This panel closes one long side of a drone's battery box and keeps the packs from knocking sideways. Datum: the middle of the box's length, at the floor's underside; depth is taken from the plane on which the panel is mounted.

- M3 threads at 14 and 177 mm height, each at the middle and at ±120 mm. They sit in corner posts (from ±112.5 outward), in a floor flange 22 mm high, and in a bar between heights 171 and 183. All of these lie right behind the mounting plane.
- The packs' flank is 16.9 mm inside that plane. A 5 mm foam pad, 170 by 12 mm, goes between panel and packs, without squeezing them.
- Outside, a leaning leg comes to 6.6 mm from the plane at the top, 185 mm up.

Sun, rain, -10 to 40 °C. 400 a year.

The panel has to be light, weatherproof and stiff enough to stop a pack. I vacuum form it in ASA with a 2.5 mm wall; 400 a year is too few for an injection mould of this size. It is 255 mm long and 184.7 mm high, with its lower edge 0.3 mm above the floor's underside as room for trimming.

A flat sheet would drum, and would leave 16.9 mm to the packs. So I sink the middle inward by 11.5 mm, over 184 by 120 mm. That stiffens the panel and brings the 5 mm pad to within about 0.4 mm of the packs. The hollow stays inside the posts and between flange and bar. Its walls slope by 30 degrees and its corners are generous, so that the sheet forms without thinning badly.

The rim stays flat for six M3 screws. Their holes are 3.8 mm, because ASA grows about 0.5 mm more than the aluminium frame over 240 mm and 30 °C.

The model, in CadQuery:

```python
"""Box side.

x runs along the box, y up and z outward from the mounting plane. The origin is at the middle of the length, 96 mm above the floor's underside.
RAIL_Z, BOX_Z (the floor's underside), BOX_TOP, SIDE_SCREW_Z and DIP_Z are heights over the ground on which the drone stands.
"""

import math
import cadquery as cq

LEG_D = 20
TRIM = 0.3  # room at a formed shell's trimmed edge
CLEAR = {2.5: 2.9, 3: 3.4, 4: 4.5, 6: 6.4}
RAIL_Z = 389
BOX_Z = RAIL_Z + LEG_D / 2
BOX_TOP = 584
PANEL_T = 2.5
SIDE_L, SIDE_SCREW_Y, SIDE_SCREW_Z = 255, 120, (413, 576)
DIP, DIP_Z, DIP_DEEP, DIP_CORNER, DIP_SLOPE, DIP_EDGE = (184, 120), 495, 11.5, 22, 30, 2.5  # the sunk panel in each side
SIDE_HOLES = [(y, z - DIP_Z) for y in (-SIDE_SCREW_Y, 0, SIDE_SCREW_Y) for z in SIDE_SCREW_Z]


def dent(size, corner, deep, lift):
    """A formed hollow under a face at z = lift, with sloping walls; lift 0 is the tool's, PANEL_T the sheet's far side."""
    slope = math.radians(DIP_SLOPE)
    grow = (PANEL_T - lift) * math.tan(math.pi / 4 - slope / 2)
    sections = []
    for z in (lift - deep, lift + 1):
        out = grow - (lift - z) * math.tan(slope)
        section = cq.Sketch().rect(size[0] + 2 * out, size[1] + 2 * out).vertices().fillet(corner + out)
        sections.append(section.moved(cq.Location(cq.Vector(0, 0, z))))
    hollow = cq.Workplane("XY").placeSketch(*sections).loft()
    return hollow.faces("<Z").edges().fillet(DIP_EDGE + PANEL_T - lift)


def dent_rims(body):
    return [edge for rim in body.faces(">Z").val().innerWires() for edge in rim.Edges()]


def side_body(lift, margin=0):
    """What lies under the side panel's inner (lift 0) or outer face."""
    body = (
        cq.Workplane("XY", origin=(0, (BOX_Z + TRIM + BOX_TOP) / 2 - DIP_Z, -DIP_DEEP - 6))
        .box(SIDE_L + margin, BOX_TOP - BOX_Z - TRIM + margin, DIP_DEEP + 6 + lift, centered=(True, True, False))
        .cut(dent(DIP, DIP_CORNER, DIP_DEEP, lift))
    )
    return body.newObject(dent_rims(body)).fillet(DIP_EDGE + lift)


side = side_body(PANEL_T).cut(side_body(0, 10))
holes = cq.Workplane("XY").pushPoints(SIDE_HOLES).circle((CLEAR[3] + 0.4) / 2).extrude(PANEL_T)

result = side.cut(holes)
```
